A robot's shin is a pair of parallel plates, 37 mm apart, with a servo between them at the knee. Design one plate that serves on both sides of both legs: four a year. Measure from the knee axis, x down the shin.

- Knee servo: two M2 threads at x = 27, y = ±7. Its case is 21 wide and its flat seat starts at x = 22.5.
- Ankle axis at x = 186: a 20 mm servo disc with four M2 threads on a 15 mm circle and a 6 mm boss. On the other side of the leg the plate turns on a 5.95 mm bush instead.
- The thigh's plates turn about the knee axis in the same plane, from straight to 130 degrees bent. They are 18 wide at 16 mm from the axis and 24 wide from 32 mm on.
- A cover is screwed on with 2.2 mm tapping screws at x = 52 and 140.
- Both servos stall at 4.1 N m. Keep it light.

At the ankle one plate is driven and the other runs on a bush. A single 6.2 mm hole takes either the disc's boss or the bush, so all four plates are the same.

The plate is laser cut from 2 mm 5052-H32 aluminium, 24 mm wide. Its weakest place is the 17.2 mm neck beside the ankle's 22 mm round end. If one plate took all of a stalled servo's torque, that would give 4,100 / (2 x 17.2² / 6) = 42 MPa, against about 190 at yield.

The knee end decides how far the leg folds. The plate begins where the servo's seat does, at x = 22.5, and its corners are rounded by 3.5 mm. At 130 degrees that leaves about 1.5 mm to the thigh's plate.

Five slots, 6 to 9 mm wide, lie along the centreline, where the metal does least in bending. They save weight and leave solid metal round the cover's screws.

The part in CadQuery (millimetres):

```python
"""Shin plate."""

"""The knee end sits on a servo's "case", the ankle end on a "horn": the servo's disc, or the bush on the leg's other side."""

import math
import cadquery as cq

SHEET = 2
M2_HOLE = 2.2
TAPPING_HOLE = 2.4
SERVO_W = 21
PAD_START = 22.5
PAD_AT = 27
PAD_PITCH = 14
HORN_PCD = 15
PILOT_HOLE = 6.2
PAD_HOLES = [(PAD_AT, side * PAD_PITCH / 2) for side in (1, -1)]
HORN_HOLES = [(HORN_PCD / 2 * math.cos(math.radians(a)), HORN_PCD / 2 * math.sin(math.radians(a))) for a in (45, 135, 225, 315)]
SHIN_L = 186
END_R, NECK_W, NECK_AT, PLATE_W, PLATE_FULL, CASE_CORNER = 11, 18, 16, 24, 32, 3.5
SHIN_RIBS = (52, 140)
SHIN_SLOTS = [(39, 12, 8), (70, 22, 9), (96, 22, 6), (122, 22, 9), (154, 14, 8)]

rim = [
    (PAD_START, SERVO_W / 2),
    (PLATE_FULL + 10, PLATE_W / 2),
    (SHIN_L - PLATE_FULL, PLATE_W / 2),
    (SHIN_L - NECK_AT, NECK_W / 2),
    (SHIN_L, END_R - 3),
]
horn = cq.Workplane("XY").center(SHIN_L, 0).circle(END_R).extrude(SHEET)
plate = (
    cq.Workplane("XY")
    .polyline([(x, -y) for x, y in rim] + rim[::-1])
    .close()
    .extrude(SHEET)
    .union(horn)
)

plate = plate.edges("|Z and <X").fillet(CASE_CORNER)
plate = (
    plate.edges("|Z")
    .edges(cq.selectors.BoxSelector((SHIN_L - END_R, -END_R, -1), (SHIN_L, END_R, SHEET + 1)))
    .fillet(8)
)

plate = (
    plate.faces(">Z")
    .workplane(origin=(0, 0, 0))
    .pushPoints(PAD_HOLES + [(SHIN_L + x, y) for x, y in HORN_HOLES])
    .hole(M2_HOLE)
    .pushPoints([(SHIN_L, 0)])
    .hole(PILOT_HOLE)
    .pushPoints([(x, 0) for x in SHIN_RIBS])
    .hole(TAPPING_HOLE)
)

for x, slot_length, width in SHIN_SLOTS:
    plate = plate.cut(cq.Workplane("XY").center(x, 0).slot2D(slot_length, width).extrude(SHEET))

result = plate
```
